A self-driving display robot has two sprung drive wheels, each on its own lever; design that lever, 400 a year, for indoor floors. From the wheel's axis, it swings on a 16 mm shoulder screw, shoulder 30 mm long, 160 mm behind and 4 mm below. It holds a fixed 16 mm axle, with a flat 6 mm below centre, against 13 N m; a cap plate with two M8 screws 32 mm apart closes that seat from below. A 34 mm spring presses down over the axle, on a seat 20 mm up with an 8.1 mm locating hole, 7 deep. The spring comes down through a window 62 mm long and 44 wide, centred over the axle, in a plate whose underside is 30 mm above the axis.

A 10 mm upright stop rod passes 60 mm behind the axis, with 26 mm rubber rings facing the lever at 20 mm above and 13 below. The wheel travels 11 mm up and 12 down. The tyre runs 46 mm beside the lever's middle and may carry 560 N. Nothing may hang more than 22 mm below the axis.

The lever needs a stiff, accurate link between pivot and axle, and 400 a year doesn't pay for a casting tool, so it is milled from 6061-T6. The side profile and the upright holes are all straight cuts.

The axle seat is a 16 mm slot open at the bottom, so a finished wheel goes in whole. The underside stops 5.5 mm below the axis, 0.5 short of the flat, so the cap plate bears on the flat. The arm is 27.8 mm wide; two 1 mm bush flanges leave 0.2 mm of play on the 30 mm shoulder. An 18 mm bore takes the bushes.

The stop rod passes a 17 mm hole, with 3.5 mm all round for tilt. This leaves two ribs 5.4 mm wide and 18.5 high. The offset tyre twists them with 560 x 46 = 26 N m, about 90 MPa in shear if each rib simply twists. A pressed 8 mm dowel on the raised crown centres the spring seat.

The model, in FreeCAD:

```python
"""Drive arm. Built about the wheel's axis, which runs along y."""

import math

import FreeCAD as App
import Part
from FreeCAD import Vector

FIT = 0.2  # margin for picking the corners to be rounded
ARM_W = 27.8
ARM_LOW = -5.5
ARM_TOP = 13
CROWN = 20
CROWN_END = -23  # the crown that carries the spring stays inside the spring's window
PIVOT = (-160, -4)
PIVOT_BOSS = ARM_TOP - PIVOT[1]
BUSH_D = 18
CLAMP_L, CLAMP_SCREWS = 54, 32
ROD_X = -60
ROD_HOLE = 17
DOWEL_HOLE = 7.97
LEAD_IN = 0.5
AXLE_D = 16


def at(x, z):
    return Vector(x, -ARM_W / 2, z)


def arm_outline(end, step):
    # the round between the boss and the arm's underside
    r = 8
    pivot = at(*PIVOT)
    drop = ARM_LOW - r - PIVOT[1]
    centre = pivot + Vector(math.sqrt((PIVOT_BOSS + r) ** 2 - drop ** 2), 0, drop)
    to_boss = (pivot - centre).normalize()
    up = Vector(0, 0, 1)
    on_boss = centre + to_boss * r
    middle = centre + (to_boss + up).normalize() * r
    on_arm = centre + up * r

    boss_top = at(PIVOT[0], ARM_TOP)
    axle = AXLE_D / 2
    edges = [
        Part.Arc(boss_top, at(PIVOT[0] - PIVOT_BOSS, PIVOT[1]), on_boss).toShape(),
        Part.Arc(on_boss, middle, on_arm).toShape(),
    ]
    edges += Part.makePolygon([on_arm, at(-axle, ARM_LOW), at(-axle, 0)]).Edges
    edges.append(Part.Arc(at(-axle, 0), at(0, axle), at(axle, 0)).toShape())
    edges += Part.makePolygon([
        at(axle, 0), at(axle, ARM_LOW), at(end, ARM_LOW), at(end, CROWN),
        at(CROWN_END, CROWN), at(step, ARM_TOP), boss_top,
    ]).Edges
    return Part.Face(Part.Wire(edges))


def corners(shape, low, high):
    """The edges across the arm's width between two x positions."""
    return [e for e in shape.Edges
            if abs(e.CenterOfMass.y) < FIT and low < e.CenterOfMass.x < high]


end, step = CLAMP_L / 2, CROWN_END - CROWN + ARM_TOP
arm = arm_outline(end, step).extrude(Vector(0, ARM_W, 0))
arm = arm.makeFillet(8, corners(arm, step - FIT, CROWN_END + FIT))
arm = arm.makeFillet(3, corners(arm, end - FIT, end + FIT))

arm = arm.cut(Part.makeCylinder(BUSH_D / 2, 2 * ARM_W, Vector(PIVOT[0], -ARM_W, PIVOT[1]), Vector(0, 1, 0)))
arm = arm.makeChamfer(LEAD_IN, [e for e in arm.Edges
                                if isinstance(e.Curve, Part.Circle) and abs(e.Curve.Radius - BUSH_D / 2) < 1e-3])

holes = [
    Part.makeCylinder(d / 2, 4 * CROWN, Vector(x, 0, -2 * CROWN))
    for x, d in [(-CLAMP_SCREWS / 2, 8), (CLAMP_SCREWS / 2, 8), (0, DOWEL_HOLE), (ROD_X, ROD_HOLE)]
]
for hole in holes:
    arm = arm.cut(hole)

result = arm
Part.show(result)
```
